Round each power socket on a servo drive goes a frame that holds a hand lever and takes the pull of the locked plug, 80 N upward. From the centre of its foot: M3 screws at ±24 mm hold it to the lid over a 1 mm rubber seal that wants to be pressed to 0.8, and contacts pass through a 38 × 14 opening. The contact block inside is 38 × 18, with ears out to ±28.2. The lever turns on two pins, 8.5 mm up, whose 3.025 mm shanks are pressed in 4.5 deep from ±33; its arms, 1.52 thick, run 0.7 outside that plane, with a 9 mm friction washer in each gap. It swings 41° and must stop at both ends. The lever's lower edge, when open, is level and 6.1 mm below the pins; the front of the lobe on each arm then stands plumb, 5.5 mm from the pins' axis on the side away from the handle. It is hosed down, and 6,000 are made a year.

Thin walls, lugs and pin seats in one small frame suit die casting, and A380 also carries earth to the lever.

The frame is 66 × 23 × 14 mm, with 1.6 mm walls and a 2 mm floor. A 3 mm bore through a wall of 1.6 would hold a pin badly, so a boss inside each end thickens it to 4.5. Each boss ends at 28.5, just clear of the contact block's ears.

The outer face round each bore is a raised pad, 9.6 wide, milled to ±33. The pins' shoulders bear there, so both lever gaps come from one machined size.

Two lugs at each end stand out 2.2 mm, under the arms. A low one, 2.3 mm high, stops the open lever 0.1 below its edge; a sloped one meets it when shut. Under the floor, two 0.8 mm pads at the screws rest on the lid and set the seal's squeeze.

The part in CadQuery (millimetres):

```python
"""Socket collar."""

from math import cos, radians, sin
import cadquery as cq

SIDES = (-1, 1)
DRAFT = 1
STOCK = 0.6  # left on faces that are machined
GASKET = 0.8
CLEAR = {3: 3.4, 4: 4.5, 5: 5.5, 6: 6.6}
FRAME_L, FRAME_W, FRAME_H, FRAME_WALL, FRAME_FLOOR = 66, 23, 14, 1.6, 2
SOCKET_WINDOW, SOCKET_SCREW, COLLAR_PAD = (38, 14), 24, 6
PIVOT_H = 8.5
PIVOT_SHANK = 3
PIVOT_SEAT = 4.5
PIVOT_PAD = (9.6, 13.3)  # milled square, for the friction washer and the pin's shoulder
LEVER_T = 1.52
LEVER_GAP = 0.7
LEVER_LEAN = 37
LEVER_SWING = 41  # degrees, from open to shut
OPEN_STOP, SHUT_STOP, STOP_PLAY = (-10.8, -5.8), (5.8, 9), 0.1  # lugs on the collar's ends, under the lever's heel and under its lobe
WEB_Z = -19
WEB_LOW = 5.5
LOBE_R = 5.5


def drafted(sketch, z0, z1, angle, edge=0):
    """The sketch at height z0, drawn to z1, where its edge may be rounded; it narrows on the way by a positive angle."""
    prism = cq.Workplane("XY", origin=(0, 0, z0)).placeSketch(sketch).extrude(z1 - z0, taper=angle)
    if edge:
        prism = prism.faces(">Z" if z1 > z0 else "<Z").edges().fillet(edge)
    return prism


def plate(x0, x1, width, radius, y=0):
    """A rounded rectangle between two places along x."""
    return (
        cq.Sketch()
        .push([((x0 + x1) / 2, y)])
        .rect(abs(x1 - x0), width)
        .reset()
        .vertices()
        .fillet(radius)
        .reset()
    )


def disc(x, diameter):
    return cq.Sketch().push([(x, 0)]).circle(diameter / 2).reset()


def window(x, size, radius=3, y=0):
    return plate(x + size[0] / 2, x - size[0] / 2, size[1], radius, y)


HEEL = -WEB_LOW * cos(radians(LEVER_LEAN)) - (WEB_Z + LEVER_T) * sin(radians(LEVER_LEAN))  # the arms' lower edge, level as the lever stands open
machined = True

end, reach = FRAME_L / 2, LEVER_GAP + LEVER_T
(near, far), swing = SHUT_STOP, radians(LEVER_SWING)
flank = lambda y: PIVOT_H + (y * cos(swing) - LOBE_R - STOP_PLAY) / sin(swing)  # the front of the lobe, as the lever stands shut
lobe = (
    cq.Workplane(cq.Plane((0, near, flank(near)), (1, 0, 0), (0, -cos(swing), sin(swing))))
    .rect(FRAME_L + 20, 2 * FRAME_W)
    .extrude(FRAME_H)
)

collar = drafted(plate(-end, end, FRAME_W, 2.5), 0, FRAME_H, DRAFT)
collar = collar.cut(
    drafted(plate(FRAME_WALL - end, end - FRAME_WALL, FRAME_W - 2 * FRAME_WALL, 1.5), FRAME_H, FRAME_FLOOR, 1.5, 0.6)
)
for way in SIDES:
    collar = collar.union(drafted(plate(way * (end - PIVOT_SEAT), way * (end - 1), 8.5, 1), FRAME_FLOOR, PIVOT_H + 3.8, 1.5))
    collar = collar.union(drafted(plate(way * (end - 1.2), way * (end + STOCK), PIVOT_PAD[0], 0.5), 0, PIVOT_PAD[1], DRAFT))
    # Stops of the lever, open and shut
    collar = collar.union(
        drafted(
            plate(way * (end - 3), way * (end + reach), OPEN_STOP[1] - OPEN_STOP[0], 0.5, sum(OPEN_STOP) / 2),
            0,
            PIVOT_H - HEEL - STOP_PLAY,
            3,
        )
    )
    lug = drafted(plate(way * (end - 1.2), way * (end + reach), far - near, 0.5, (near + far) / 2), 0, PIVOT_H, DRAFT)
    collar = collar.union(lug.cut(lobe))
    # A pad bears on the lid and sets the gasket's squeeze
    collar = collar.union(drafted(disc(way * SOCKET_SCREW, COLLAR_PAD), 0, -GASKET, 5))
    for z in FRAME_FLOOR, -GASKET:
        collar = collar.cut(drafted(disc(way * SOCKET_SCREW, CLEAR[3]), 0, z, -3))
collar = collar.cut(drafted(window(0, SOCKET_WINDOW, 2), 0, FRAME_FLOOR, -3))
if machined:
    for way in SIDES:
        collar = collar.cut(
            cq.Workplane("XY", origin=(way * (end + STOCK), 0, 0))
            .box(2 * STOCK, PIVOT_PAD[0] + 1, FRAME_H, centered=(True, True, False))
        )
    collar = collar.cut(
        cq.Workplane("YZ", origin=(0, 0, PIVOT_H)).circle(PIVOT_SHANK / 2).extrude((FRAME_L + 1) / 2, both=True)
    )

result = collar
```
